A compact joint drive has motor, brake and reducer in line. One shaft carries everything that spins, at up to 5,000 rpm and 1 N m.

Distances are in mm from the outer face of the encoder magnet, towards the reducer.

- 0 to 2.5: magnet, 6 diameter. Magnetic material round it would short its field.
- 4 to 11.5: brake disc, free to slide, bore 9.04 with one flat 4.02 from the axis.
- 17 to 22 and 47 to 52: bearings, 10 × 19 × 5, pressed on from either end. Their inner rings are 12.9 across outside.
- 27 to 43: motor rotor, bore 20, bonded.
- 54 to 58: lip seal for a 10 shaft.
- 60 to 76: wave generator, bore 8, with a 2 × 2 × 12 key centred at 68. It must be removable and have no end play.

Four a year.

The magnet sits directly in the shaft, so the steel must not be magnetic. Stainless 303 meets that and turns freely. The shaft is turned from each end in collets; the keyway and the brake's flat are milled.

The diameters fall from a 22 mm collar towards both ends, so rotor, bearings and wave generator each slide on to a shoulder of their own. The rotor goes on from the magnet's end, up to the collar. The shoulders behind the bearings are 12.5 mm, so they touch only the inner rings. The seal's land is 9.94 mm, just under the bearing's bore, so the front bearing passes over it without scoring it.

The land is hard-chromed and ground for the seal. At 5,000 rpm the lip runs at 2.6 m/s, where seal makers usually ask for 45 HRC, about 420 HB; 303 has about 200 HB, and turning leaves a spiral that can pump grease towards the brake. So the land is turned to 9.86 mm, hard-chromed with the rest of the shaft masked, and plunge-ground to 9.94 mm. That leaves 0.04 mm of chrome, at over 60 HRC, and no spiral. The model shows the ground size.

At the wave generator, 1 N m on a 4 mm radius is 250 N. On 10 × 0.8 mm of key flank that is 31 MPa. The shaft ends 0.2 mm inside the generator's face, so an M3 end screw and washer draw the generator against its shoulder. The flat for the brake disc is 13 mm long, which lets the disc slide.

The model, in build123d:

```python
"""Rotor shaft, along z. The magnet's outer face is at z = -84, and z rises towards the reducer."""

from math import radians, sin, tan
from build123d import *

B6800 = (10, 19, 5, 12.9)
MAGNET = (6, 2.5)
WAVE_BORE = 8
HOUSING_END = -63
BULKHEAD = (-26, -37)
WAVE_Z = (-24, -8)
WAVE_DRAW = 0.2
KEY = (2, 12)
KEY_SUNK = 1.2
STATOR_Z = (-42, -56)
ROTOR_BORE = 20
MOTOR_CAP_T = 8
SEAL_LAND = 9.94  # turned to 9.86, hard-chromed, then plunge-ground to this size
BRAKE_T = 15
BRAKE_SHAFT = 9
BRAKE_FLAT = 4
THREAD_PITCH = {2.5: 0.45, 3: 0.5, 4: 0.7, 5: 0.8, 6: 1, 8: 1.25, 10: 1.5}
LEAD_IN = 0.4
Z = Vector(0, 0, 1)


def outline(corners):
    """A face through corners (u, v) or (u, v, radius)."""
    spots, edges, ends = [Vector(*c[:2]) for c in corners], [], []
    for k, (p, c) in enumerate(zip(spots, corners)):
        a, b, r = (spots[k - 1] - p).normalized(), (spots[(k + 1) % len(spots)] - p).normalized(), sum(c[2:])
        half = radians(a.get_angle(b)) / 2
        ends.append((p + a * (r / tan(half)), p + b * (r / tan(half))))
        if r:
            edges.append(Edge.make_three_point_arc(ends[k][0], p + (a + b).normalized() * (r / sin(half) - r), ends[k][1]))
    edges += [Edge.make_line(p[1], q[0]) for p, q in zip(ends, ends[1:] + ends[:1]) if (p[1] - q[0]).length > 1e-6]
    face = Face(Wire(edges))
    return face if face.normal_at().Z > 0 else -face


def panel(u0, u1, v0, v1, r=0):
    return outline([(u0, v0, r), (u1, v0, r), (u1, v1, r), (u0, v1, r)])


def facing(point, way):
    """The place whose z points along way."""
    return Location(Plane(point, z_dir=way))


def spun(profile):
    """A solid of revolution about z from (radius, z) points."""
    return Solid.revolve(Plane.XZ * outline(profile), 360, Axis.Z)


def stepped(*steps, lead=LEAD_IN):
    """Half section of a shaft from (diameter, from, to) in rising z, with a lead-in on each step."""
    profile = [(0, steps[0][1])]
    for k, (d, a, b) in enumerate(steps):
        profile += [(d / 2 - lead, a), (d / 2, a + lead)] if k == 0 or steps[k - 1][0] < d - 2 * lead else [(d / 2, a)]
        profile += [(d / 2, b - lead), (d / 2 - lead, b)] if k == len(steps) - 1 or steps[k + 1][0] < d - 2 * lead else [(d / 2, b)]
    return profile + [(0, steps[-1][2])]


def plain(d, depth, point=False):
    """Holes are (radius, depth) from the mouth down."""
    return [(d / 2, 0), (d / 2, depth), (0, depth + 0.3 * d * point)]


def tapped(m, depth):
    core, end = m - THREAD_PITCH[m], depth + 2 * THREAD_PITCH[m]
    return [(m / 2, 0), (m / 2, depth), (core / 2, depth), (core / 2, end), (0, end + 0.3 * core)]


def drill(hole, way, points):
    """Cuts the hole into the part being built, at each point, along way."""
    with Locations(*(facing(p, way) for p in points)):
        add(spun([(0, hole[0][1]), *hole]), mode=Mode.SUBTRACT)


def slab(face, plane, a, b, mode=Mode.ADD):
    """Extrudes the face on plane from a to b in the part being built."""
    extrude(plane.offset(a) * face, amount=b - a, dir=plane.z_dir, mode=mode)


CAP_FACE = HOUSING_END - MOTOR_CAP_T
BRAKE_FACE = CAP_FACE - BRAKE_T
ROTOR_END = BRAKE_FACE + 2
FRONT_BEARING, REAR_BEARING = BULKHEAD[1], HOUSING_END - B6800[2] + 1  # their rear faces
ROTOR_NOSE, KEY_Z, KEY_FLOOR = WAVE_Z[1] - WAVE_DRAW, sum(WAVE_Z) / 2, WAVE_BORE / 2 - KEY_SUNK


def make_wave_key():
    with BuildPart() as key:
        with BuildSketch(Plane.YZ.offset(KEY_FLOOR)), Locations((0, KEY_Z)):
            SlotOverall(KEY[1], KEY[0], rotation=90)
        extrude(amount=KEY[0])
    return key.part


rear, front = REAR_BEARING + B6800[2], FRONT_BEARING
with BuildPart() as shaft:
    add(spun(stepped((BRAKE_SHAFT, ROTOR_END, REAR_BEARING - 1), (B6800[0], REAR_BEARING - 1, rear), (12.5, rear, STATOR_Z[1] - 1), (ROTOR_BORE - 0.04, STATOR_Z[1] - 1, STATOR_Z[0] + 1), (22, STATOR_Z[0] + 1, STATOR_Z[0] + 3),
                     (12.5, STATOR_Z[0] + 3, front), (B6800[0], front, front + B6800[2] + 0.5), (SEAL_LAND, front + B6800[2] + 0.5, WAVE_Z[0]), (WAVE_BORE - 0.02, WAVE_Z[0], ROTOR_NOSE))))
    drill(plain(MAGNET[0] + 0.1, MAGNET[1]), Z, [(0, 0, ROTOR_END)])
    slab(panel(BRAKE_FLAT, 5, -4, 4), Plane.XY, ROTOR_END, CAP_FACE, Mode.SUBTRACT)
    add(make_wave_key(), mode=Mode.SUBTRACT)
    drill(tapped(3, 8), -Z, [(0, 0, ROTOR_NOSE)])

result = shaft.part
```
